Nine small ports round a vacuum chamber each need a neck between the chamber's wall and a flange. Radii are measured from the chamber's upright axis; the neck points straight at it.
- Wall: a cylinder, 634 mm inside and 644 mm outside, with a round 38.3 mm hole.
- Flange: CF40, bore 34.9 mm. A 38.3 mm socket in its back ends at radius 372 mm.
- Both joints are permanent and leak-tight, with their seams on the vacuum side, so that no gap is open to the vacuum.
- Clear passage of at least 34 mm.
- Air at 1 bar outside, 3e-6 mbar inside.
- Nine per machine, 180 a year.

A straight saw cut is enough at both ends, even though the wall is curved. The wall's inner face lies at radius 317 in the port's middle plane and at √(317² − 19.05²) = 316.4 at the tube's sides. I end the tube at 316, so it stands 0.4 to 1 mm proud all round and gives the inside weld an edge to melt. Ended at 317, it would be sunk 0.6 mm at the sides.

A saddle cut would follow the wall exactly, but it is a second operation and has to be turned to the right angle before welding. The square tube fits in any position.

From 316 to the socket's floor at 372 makes 56 mm. The section is 38.1 × 1.6 mm tube in 304L, which welds to wall and flange. Its 34.9 bore runs on into the flange's without a step. Air loads it with only 0.1 × 19.05 / 1.6 = 1.2 MPa. It is electropolished after welding.

CAD program (CadQuery, mm):

```python
"""Small port tube. z = 0 is its inner end, at radius 316 from the chamber's axis; z points outward."""

import math
import cadquery as cq

WALL_D = 644
WALL_T = 5
SMALL_PORT_R = 377
CF = {40: (70, 12.7, 6, 6, 58.7, 48.3, 41.9, 38.1, 34.9), 100: (152, 20, 16, 8, 130.3, 120.6, 115.3, 101.6, 97.6)}
CF_SOCKET = 5
PIPE_D, PIPE_BORE = CF[40][7:]

WALL_BORE = WALL_D - 2 * WALL_T


def port_root(size):
    """The radius at which a square-cut port tube is just through the wall all round."""
    return math.floor(math.sqrt((WALL_BORE / 2) ** 2 - (CF[size][7] / 2) ** 2))


PORT_TUBE_L = SMALL_PORT_R - CF_SOCKET - port_root(40)


def make_small_port_tube():
    return cq.Workplane("XY").circle(PIPE_D / 2).circle(PIPE_BORE / 2).extrude(PORT_TUBE_L)


result = make_small_port_tube()
```
